A landing leg hangs under each arm of a spraying drone. This piece joins the two, and a hard landing should bend the leg before it harms anything else. We need 1,600 a year.

Datum: where the leg's upright axis meets the arm's level axis; x runs along the arm.

- Arm: 30 mm carbon tube with a 3.1 mm hole in its underside at x = 0.
- Leg: 18 mm tube, top end 19 mm below the datum, with a 3.1 mm hole across it (along y) 40 mm below the datum.
- Strap over the arm: 11 mm wide, with ears whose undersides are 0.5 mm above the arm's axis and holes for M4 at y = ±20.5.
- Landing: the leg yields at 600 N upward on its foot, 119 mm outboard of the leg's axis.

When the leg yields, it twists the saddle with 600 N × 119 mm = 71 N m. The piece is milled from 6061 bar, as a block for the arm with a round socket for the leg under it.

The block is 22 mm long and bored 30 mm. It ends 0.5 mm below the arm's axis, which leaves 1 mm to the strap, so the screws clamp the tube before metal meets metal. The ears are 8 mm thick, tapped M4, and slope into the block with 4.2 mm radii.

The socket is 22 mm outside and 18.1 mm inside, and holds 28 mm of leg. Its section modulus of 566 mm³ sees 126 MPa under the full moment, about half of what 6061 yields at. Two flats seat the head and nut of an M3 cross bolt.

Between arm and leg is a 4 mm floor with a 3 mm hole. A pin pressed in there enters the arm's hole and fixes the leg's place and direction.

The part in build123d (millimetres):

```python
"""Leg saddle. Origin: where the leg's axis meets the arm's."""

from build123d import *

TUBE_D = 30
GLUE_GAP = 0.1                                  # the leg's play in its socket, on the diameter; it is bolted, not glued
LEAD_IN = 0.5
PEG_HOLE = 3.1
LEG_D = 18
LEG_TOP = -19
SADDLE_D, SADDLE_BOTTOM, SADDLE_BLOCK, LEG_BOLT_Z = 22, -47, -17, -40
SADDLE_FLAT, SADDLE_FLAT_TOP = 10.3, -35        # seats for the bolt's head and nut
STRAP_W = 11
STRAP_HALF = 24.5
STRAP_GAP = 0.5
STRAP_SCREW, STRAP_SCREW_Y = 4, 20.5
LEG_PIN = 3
UP = (Align.CENTER, Align.CENTER, Align.MIN)
DOWN = (Align.CENTER, Align.CENTER, Align.MAX)
X, Y, Z = Vector(1, 0, 0), Vector(0, 1, 0), Vector(0, 0, 1)


def facing(at, way):
    return Plane(tuple(at), z_dir=way).location


def level(points, z):
    return [(x, y, z) for x, y in points]


def rod(points, way, d, length, mode=Mode.ADD):
    with Locations(*[facing(p, way) for p in points]):
        Cylinder(d / 2, length, align=UP, mode=mode)


def drill(points, way, d, depth):
    rod(points, way, d, depth, Mode.SUBTRACT)


def lead_in(points, way, d, size=LEAD_IN):
    with Locations(*[facing(p, way) for p in points]):
        Cone(d / 2 + size, d / 2, size, align=UP, mode=Mode.SUBTRACT)


def blend(sketch_builder, radius, where):
    fillet([v for v in sketch_builder.vertices() if where(v)], radius)


def mirrored(half):
    return [*half, *[(-u, v) for u, v in reversed(half)]]


STRAP_SCREWS = [(0, STRAP_SCREW_Y), (0, -STRAP_SCREW_Y)]
SADDLE_EAR, SADDLE_EAR_ROOT = 8, 19

half = SADDLE_D / 2
with BuildPart() as saddle:
    with BuildSketch(Plane.YZ) as ears:
        Polygon(*mirrored([(half, SADDLE_BLOCK), (half, SADDLE_BLOCK + 2), (SADDLE_EAR_ROOT, -SADDLE_EAR - STRAP_GAP), (STRAP_HALF, -SADDLE_EAR - STRAP_GAP),
                           (STRAP_HALF, -STRAP_GAP)]), align=None)
        blend(ears, 4.2, lambda v: v.Y > SADDLE_BLOCK + 1 and abs(v.X) < STRAP_HALF - 1)
    extrude(amount=STRAP_W / 2, both=True)
    with Locations((0, 0, SADDLE_BLOCK)):
        Box(SADDLE_D, SADDLE_D, -SADDLE_BLOCK - STRAP_GAP, align=UP)
        Cylinder(half, SADDLE_BLOCK - SADDLE_BOTTOM, align=DOWN)
    with Locations(*[(0, s * (SADDLE_FLAT + 1), SADDLE_FLAT_TOP) for s in (1, -1)]):
        Box(SADDLE_D, 2, SADDLE_FLAT_TOP - SADDLE_BOTTOM, align=DOWN, mode=Mode.SUBTRACT)
    drill([(-SADDLE_D, 0, 0)], X, TUBE_D, 2 * SADDLE_D)
    for side in (1, -1):
        lead_in([(side * half, 0, 0)], -side * X, TUBE_D)
    drill([(0, 0, LEG_TOP)], -Z, LEG_D + GLUE_GAP, LEG_TOP - SADDLE_BOTTOM)
    lead_in([(0, 0, SADDLE_BOTTOM)], Z, LEG_D + GLUE_GAP)
    drill([(0, 0, 0)], -Z, LEG_PIN, -SADDLE_BOTTOM)
    drill(level(STRAP_SCREWS, 0), -Z, STRAP_SCREW, SADDLE_EAR + 3)
    drill([(0, -SADDLE_D, LEG_BOLT_Z)], Y, PEG_HOLE, 2 * SADDLE_D)

result = saddle.part
```
